Four motor leads run through the middle of a fast hollow shaft in a robot's forearm drive. This part keeps them off it.

- The leads form a bundle of Ø12.
- The shaft has a Ø24 bore and turns at up to 3,500 rpm.
- The part lies loose in two plastic sockets on the shaft's axis. Each has a Ø22.5 bore and ends in a lip of Ø18.
- Datum: the rear socket's floor. The front socket's floor is 271 mm ahead.
- The rear socket is 4 mm deep and the front one 9 mm.
- The front socket turns with the forearm, ±180°; the rear one stands still.
- It needs a little end play, but must not leave either socket.
- No load but its own weight and the leads'.
- 800 a year.

The room is a ring between a Ø12 bundle and a Ø24 bore, so a thin plain tube is enough. Stock stainless tube of Ø22.225 with a 1.5 mm wall fits the Ø22.5 sockets. It stays (24 − 22.225) / 2 = 0.89 mm off the spinning shaft, or about 0.75 mm when it lies to one side in its sockets.

The bore is 19.2 mm, which leaves the leads room to twist. Stainless needs no coating that the leads could rub off.

The tube is sawn to 270 mm, 1 mm less than the distance between the floors. That play is far less than the 4 mm depth of the rear socket, so it can't slip out. The sockets' Ø18 lips are narrower than the tube's bore and cover both sawn ends, so the ends need no shaping, only deburring: the tube has just 0.14 mm a side in its sockets, and a burr would jam there or score the front one as it turns.

The model, in FreeCAD:

```python
"""Cable tube. Lies inside the spinning roll shaft, 0.9 clear of it, and guards the wrist motors' leads.
Its rear end is z = 0, drawn 0.5 ahead of the rear socket's floor, and z runs forward."""

import FreeCAD as App
import Part
from FreeCAD import Vector

ROLL_GEAR_OUT_Z = 21
ROLL_SEAT, GEAR_PAD, GEAR_ROOM = -280, -78, (70, 18)  # the gear room: across, deep
CABLE_TUBE_D = 22.225
CABLE_TUBE_WALL = 1.5
TUBE_PLAY = 0.5
LIP_L = 2.5
GUIDE_L = 13.5
BUSH_Z = (15, 19, 20.5, 24)
ROLL_OUT = ROLL_SEAT - ROLL_GEAR_OUT_Z
GEAR_FLOOR = GEAR_PAD + GEAR_ROOM[1]
CABLE_TUBE_END = GEAR_FLOOR + BUSH_Z[1] - TUBE_PLAY
CABLE_TUBE_L = CABLE_TUBE_END - (ROLL_OUT - GUIDE_L + LIP_L + TUBE_PLAY)

tube = Part.makeCylinder(CABLE_TUBE_D / 2, CABLE_TUBE_L)
bore = Part.makeCylinder(CABLE_TUBE_D / 2 - CABLE_TUBE_WALL, CABLE_TUBE_L + 2, Vector(0, 0, -1))

result = tube.cut(bore)
Part.show(result)
```
